At the back of a servo motor sits an encoder, which needs a removable cover. The cover also carries the signal receptacle, pointing up. Datum: the rear shield's flat outer face and the shaft's axis.

- Shield: a 69.92 pilot, 3.5 high. Around it, a bare land 74 across stands 1.15 high. Four M4 threads lie on an 86 circle, on the diagonals. The face is flat to radius 61, but for two holes straight above the axis: a 13 counterbore 45 up, whose grommet lets two sensor leads through to the encoder, and a 20 plug 67.5 up, which stands 0.5 proud.
- A flat gasket seals on that face outside the land.
- Encoder: feet 65 across; with its folded harness it reaches 47.1 behind the datum.
- Receptacle: 38 square flange on a 1.2 gasket, four M3 screws at ±15.3. The barrel is 26 across; barrel and solder cups reach 12 below the flange. Nine leads rise to it.
- Nothing may pass 78 behind the datum.
- Hose water, about 100 C.
- 3,000 a year; opened for repairs.

A thin cup with a box on top and openings in two directions suits die casting in A380, with one slide for the opening under the receptacle. Base, bore and the box's top are then machined.

The cup is 50 mm deep outside with walls of about 3 mm. Its end lies 48.1 behind the datum inside, 1 mm clear of the harness.

A 70 mm bore fits the pilot. The base rests on the land, metal to metal, so a 1.5 gasket is always squeezed to 1.15. The base is 85 square and 3.7 thick, and four M4 screws pass through it.

The pedestal's top is 56.5 above the axis. That puts the solder cups 45.7 up, beyond the cup's wall, and leaves the leads room to turn upward. The passage inside opens through the base, so the main core can form it; the gasket seals round its mouth. The roof is over 8 mm thick and takes M3 threads 5.5 deep without breaking through. Fins run along the outside.

CAD program (FreeCAD, mm):

```python
"""Encoder cap.

Z runs rearward on the shaft's axis and Y up; z = 0 is the base's machined face, which rests on the land, 1.15 behind the shield's face.
"""

import math
import FreeCAD as App
import Part
from FreeCAD import Vector

DRAFT = 1.5
LEAD_IN = 0.5
FIN_PITCH = 6.9
SEAT_D = 70
CAP_D, CAP_L, CAP_WALL, CAP_DRAFT = 73, 50, 3, 1
CAP_BASE_W, CAP_BASE_D, CAP_BASE_T, CAP_BLEND = 85, 97, 3.7, 0.8
CAP_PCD, CAP_HOLE = 86, 4.5
CAP_FINS, CAP_FIN_TIP, CAP_FIN_L, CAP_FIN_T = 8, 39, 44.5, 1.8
PEDESTAL_W, PEDESTAL_L, PEDESTAL_TOP, PEDESTAL_AT = 39.5, 40.5, 56.5, 20.6
PEDESTAL_BORE, PORT_W, PORT_TOP, PORT_R, PORT_TAPER = 30, 33.2, 47.5, 1.5, 0.8
SOCKET_HOLES = 30.6
TAP_DRILL = {3: 2.5, 4: 3.3, 8: 6.8}
PITCH = {3: 0.5, 4: 0.7, 8: 1.25}

ORIGIN, AXIS_Z = Vector(0, 0, 0), Vector(0, 0, 1)


def polar(radius, degrees):
    return radius * math.cos(math.radians(degrees)), radius * math.sin(math.radians(degrees))


def turned(x, y, degrees):
    c, s = polar(1, degrees)
    return x * c - y * s, x * s + y * c


def lean(depth, degrees=DRAFT):
    return depth * math.tan(math.radians(degrees))


def corners_of(pcd):
    return [polar(pcd / 2, 45 + 90 * k) for k in range(4)]


SOCKET_SCREWS = corners_of(SOCKET_HOLES * math.sqrt(2))


def rounded_path(corners):
    """A closed wire through (point, radius) corners, each rounded by its radius."""
    stops = []
    for k, (point, radius) in enumerate(corners):
        if not radius:
            stops.append((point,))
            continue
        back = (corners[k - 1][0] - point).normalize()
        on = (corners[(k + 1) % len(corners)][0] - point).normalize()
        half = back.getAngle(on) / 2
        reach = radius / math.tan(half)
        middle = (back + on).normalize() * (radius / math.sin(half) - radius)
        stops.append((point + back * reach, point + middle, point + on * reach))
    edges = []
    for k, stop in enumerate(stops):
        if len(stop) == 3:
            edges.append(Part.Arc(*stop).toShape())
        ahead = stops[(k + 1) % len(stops)][0]
        if (ahead - stop[-1]).Length > 1e-6:
            edges.append(Part.LineSegment(stop[-1], ahead).toShape())
    return Part.Wire(edges)


def outline(corners, z):
    """A wire at height z from corners (x, y) or (x, y, radius)."""
    return rounded_path([(Vector(c[0], c[1], z), c[2] if len(c) > 2 else 0) for c in corners])


def revolved(corners):
    """A half section with corners (r, z) or (r, z, radius), revolved about Z from the pedestal's side."""
    wire = rounded_path([(Vector(0, c[0], c[1]), c[2] if len(c) > 2 else 0) for c in corners])
    return Part.Face(wire).revolve(ORIGIN, AXIS_Z, 360)


def mirrored(half):
    """The whole outline from its right half."""
    return half + [(-c[0], *c[1:]) for c in reversed(half) if c[0]]


def bore(diameter, start, end):
    """A bore that is entered at start, with its lead-in."""
    way, r = math.copysign(1, end - start), diameter / 2
    return revolved([(0, start - way), (r + LEAD_IN, start - way), (r + LEAD_IN, start), (r, start + way * LEAD_IN), (r, end), (0, end)])


def tapped_hole(place, diameter, depth):
    """A blind hole down -Y, with its tap drill's run-out and point below the thread."""
    r = diameter / 2
    core, deep = TAP_DRILL[diameter] / 2, depth + 1.6 * PITCH[diameter]
    section = [(0, 1), (r, 1), (r, -depth), (core, -depth), (core, -deep), (0, -deep - 0.6 * core), (0, 1)]
    wire = Part.makePolygon([place + Vector(x, y, 0) for x, y in section])
    return Part.Face(wire).revolve(place, Vector(0, 1, 0), 360)


def clipped_square(width, diameter, z):
    """A square whose corners lie on a circle."""
    reach, edges = math.sqrt(diameter**2 - width**2) / 2, []
    for a in range(0, 360, 90):
        start = Vector(*turned(width / 2, -reach, a), z)
        end = Vector(*turned(width / 2, reach, a), z)
        edges.append(Part.LineSegment(start, end).toShape())
        edges.append(Part.Arc(end, Vector(*polar(diameter / 2, a + 45), z), Vector(*turned(reach, width / 2, a), z)).toShape())
    return Part.Wire(edges)


CAP_STOCK, CAP_PILOT_DEEP, PEDESTAL_TAP_DEPTH = 0.4, 3, 5.5


def cap_room():
    """The inside of the cup and of the pedestal."""
    mouth = SEAT_D / 2 - CAP_STOCK
    cup = revolved([(0, -CAP_STOCK), (mouth, -CAP_STOCK), (mouth - lean(CAP_L - CAP_WALL), CAP_L - CAP_WALL, 1.5), (0, CAP_L - CAP_WALL)])
    sections = []
    for z, inset in ((-CAP_STOCK, 0), (PEDESTAL_L - CAP_WALL, PORT_TAPER)):
        sections.append(outline(mirrored([(PORT_W / 2 - inset, 20), (PORT_W / 2 - inset, PORT_TOP + PORT_TAPER - inset, PORT_R)]), z))
    return cup.fuse(Part.makeLoft(sections, True, True))


def pedestal_room():
    """The way from the cup up to the receptacle."""
    return Part.makeCone(PEDESTAL_BORE / 2, PEDESTAL_BORE / 2 - 0.5, PEDESTAL_TOP + 3 - PORT_TOP, Vector(0, PEDESTAL_TOP + 2, PEDESTAL_AT), Vector(0, -1, 0))


def cap_fin(y):
    sections = []
    for z, thick, tip in ((1, CAP_FIN_T + 1.1, CAP_FIN_TIP + 0.8), (CAP_FIN_L, CAP_FIN_T, CAP_FIN_TIP)):
        sections.append(outline([(20, y - thick / 2), (tip, y - thick / 2, 0.7), (tip, y + thick / 2, 0.7), (20, y + thick / 2)], z))
    return Part.makeLoft(sections, True, True)


def cap_base():
    taper = 2 * lean(CAP_BASE_T + CAP_STOCK, 2.5)
    base = Part.makeLoft([clipped_square(CAP_BASE_W, CAP_BASE_D, -CAP_STOCK), clipped_square(CAP_BASE_W - taper, CAP_BASE_D - taper, CAP_BASE_T)], True, True)
    rim = [e for e in base.Edges if e.CenterOfMass.z > CAP_BASE_T - 0.01]
    return base.makeFillet(CAP_BLEND, rim)


def cap_pedestal():
    sections = []
    for z, grow in ((-CAP_STOCK, lean(PEDESTAL_L, CAP_DRAFT)), (PEDESTAL_L, 0)):
        sections.append(outline(mirrored([(PEDESTAL_W / 2 + grow, 20), (PEDESTAL_W / 2 + grow, PEDESTAL_TOP + 0.2 + grow)]), z))
    pedestal = Part.makeLoft(sections, True, True)
    sides = [e for e in pedestal.Edges if e.CenterOfMass.z > PEDESTAL_L - 0.01 and abs(e.CenterOfMass.x) > 1]
    return pedestal.makeFillet(CAP_BLEND, sides)


def encoder_cap_casting():
    """As it leaves the die, with stock on the base, the pilot bore and the pedestal's top."""
    places = [(k - (CAP_FINS - 1) / 2) * FIN_PITCH for k in range(CAP_FINS)]
    body = revolved([(0, 0), (CAP_D / 2 + lean(CAP_L, CAP_DRAFT), 0), (CAP_D / 2, CAP_L, 1.5), (0, CAP_L)])
    fins = [cap_fin(y).rotated(ORIGIN, AXIS_Z, a) for a in (0, 180, 270) for y in places]
    fins += [cap_fin(y).rotated(ORIGIN, AXIS_Z, 90) for y in (places[0], places[-1])]
    casting = body.fuse(cap_base()).fuse(cap_pedestal()).fuse(fins)
    return casting.cut(cap_room()).cut(pedestal_room())


casting = encoder_cap_casting()
cap = casting.common(Part.makeBox(200, 100 + PEDESTAL_TOP, 100, Vector(-100, -100, 0)))
cap = cap.cut(bore(SEAT_D, 0, CAP_PILOT_DEEP))
holes = [Part.makeCylinder(CAP_HOLE / 2, 4 * CAP_BASE_T, Vector(x, y, -2 * CAP_BASE_T)) for x, y in corners_of(CAP_PCD)]
holes += [tapped_hole(Vector(x, PEDESTAL_TOP, PEDESTAL_AT + z), 3, PEDESTAL_TAP_DEPTH) for x, z in SOCKET_SCREWS]
cap = cap.cut(holes)

result = cap.removeSplitter()
Part.show(result)
```
